Each of the two small servo motors in a robot's wrist head drives a toothed belt. The part wanted holds one motor across a window in the head and lets a fitter tension the belt. With two per robot, we need 800 a year.

Work from the motor's axis on the head's machined side face.
- Window: 56 high, centred on the axis.
- Head: M4 threads 33 above and 33 below the axis; the face ends 46 from it.
- Motor: 40 square, hanging inward, with a 30 spigot and two M4 clearance holes on a 46 circle, on a diagonal.
- Pulley: its inner flange turns 5 mm outside the face.
- Belt: runs along the head, pulls up to 67 N, and needs at least 1.5 mm of adjustment either way.

The motor must go in and out through the window with this part attached. A cover keeps dust away.

Only 5 mm is free between face and pulley, so a flat 4 mm plate is the natural answer and leaves 1 mm. Laser-cut S235 needs no tooling and is zinc plated. Four millimetres also gives the M4 motor screws a thread as deep as their diameter, with no nuts to hold inside the head.

The middle is 44 x 46 mm, a little larger than the motor and lower than the window. Two ears, 18 mm wide, reach 39 mm up and down to the head's face. A 30.3 mm hole centres the motor.

The ears have slots, 8.5 x 4.5 mm, lying along the belt. They give 2 mm of travel each way: the fitter slackens two screws, draws the motor back and tightens them. At 67 N the screws' friction holds it easily.

The model, in build123d:

```python
"""Wrist motor plate."""

import math
from functools import cache
from types import SimpleNamespace as Sizes
from build123d import *

PITCH = {3: 0.5, 4: 0.7, 5: 0.8, 6: 1, 8: 1.25, 10: 1.5, 12: 1.75, 16: 2}
CLEAR = {3: 3.4, 4: 4.5, 5: 5.5, 6: 6.6, 8: 9, 10: 11, 12: 13.5, 16: 18}
CORE = {3: 2.5, 4: 3.3, 5: 4.2, 6: 5, 8: 6.8, 10: 8.5, 12: 10.2, 16: 14}
WRIST_MOTOR = Sizes(square=40, length=94, body=72, flange=5, spigot=30, lip=2.5, circle=46, m=4, screws=2, shaft=8, reach=25, key=0, end=0)
MOTOR_PLATE = 4
MOTOR_PLATE_SCREWS = 33
DOWN = (Align.CENTER, Align.CENTER, Align.MAX)
HERE, OVER = Location(), Rot(180, 0, 0)


def polar(radius, angle):
    return radius * math.cos(math.radians(angle)), radius * math.sin(math.radians(angle))


def ring(place, circle, count, start=None):
    start = 180 / count if start is None else start
    return [place * Pos(*polar(circle / 2, start + 360 * k / count)) for k in range(count)]


def outline(corners):
    """A face through corners (x, y) or (x, y, radius)."""
    points, runs = [Vector(c[0], c[1]) for c in corners], []
    for k, corner in enumerate(corners):
        here, radius = points[k], corner[2] if len(corner) > 2 else 0
        back, on = (points[k - 1] - here).normalized(), (points[(k + 1) % len(points)] - here).normalized()
        half = math.radians(back.get_angle(on)) / 2
        reach = radius / math.tan(half)
        crown = here + (back + on).normalized() * (radius / math.sin(half) - radius) if radius else None
        runs.append((here + back * reach, crown, here + on * reach))
    edges = []
    for (start, crown, end), (following, _, _) in zip(runs, runs[1:] + runs[:1]):
        if crown is not None:
            edges.append(Edge.make_three_point_arc(start, crown, end))
        if (following - end).length > 1e-6:
            edges.append(Edge.make_line(end, following))
    face = Face(Wire(edges))
    return face if face.normal_at().Z > 0 else -face


def oblong(x0, x1, y0, y1, radius=0):
    return [(x0, y0, radius), (x1, y0, radius), (x1, y1, radius), (x0, y1, radius)]


def centred(width, height, radius=0, x=0, y=0):
    return oblong(x - width / 2, x + width / 2, y - height / 2, y + height / 2, radius)


machined = []


def note(kind, what, places, **sizes):
    machined.append(Sizes(kind=kind, what=what, places=places, **sizes))


def hollow(places, diameter, depth):
    with Locations(*places):
        Cylinder(diameter / 2, depth, align=DOWN, mode=Mode.SUBTRACT)


def tap(what, places, m, depth, through=False, pilot=0):
    pilot = pilot or depth + (0 if through else 2 * PITCH[m])
    note("tap", what, places, m=m, depth=depth, pilot=pilot, through=through)
    hollow(places, m, depth)
    if not through:
        hollow(places, CORE[m], pilot)


def motor_holes(motor, face):
    return ring(face, motor.circle, motor.screws, 45)


PLATE_SLOTS = [Pos(0, side * MOTOR_PLATE_SCREWS) for side in (1, -1)]


def plate(place, face, thickness):
    extrude(place * face, thickness)


@cache
def make_wrist_motor_plate():
    half = [(22, -23, 3), (22, 23, 3), (9, 30, 3), (9, 39, 2)]
    with BuildPart() as carrier:
        plate(HERE, outline([(9, -39, 2), (9, -30, 3), *half, *((-x, y, r) for x, y, r in half[::-1]), (-9, -30, 3), (-9, -39, 2)]), MOTOR_PLATE)
        hollow([Pos(0, 0, MOTOR_PLATE)], WRIST_MOTOR.spigot + 0.3, MOTOR_PLATE)
        for slot in PLATE_SLOTS:  # to tension the belt
            extrude(slot * outline(centred(8.5, CLEAR[4], CLEAR[4] / 2)), MOTOR_PLATE, mode=Mode.SUBTRACT)
        tap("motor", motor_holes(WRIST_MOTOR, OVER * Rot(0, 0, 90)), WRIST_MOTOR.m, MOTOR_PLATE, through=True)
    return carrier.part


result = make_wrist_motor_plate()
```
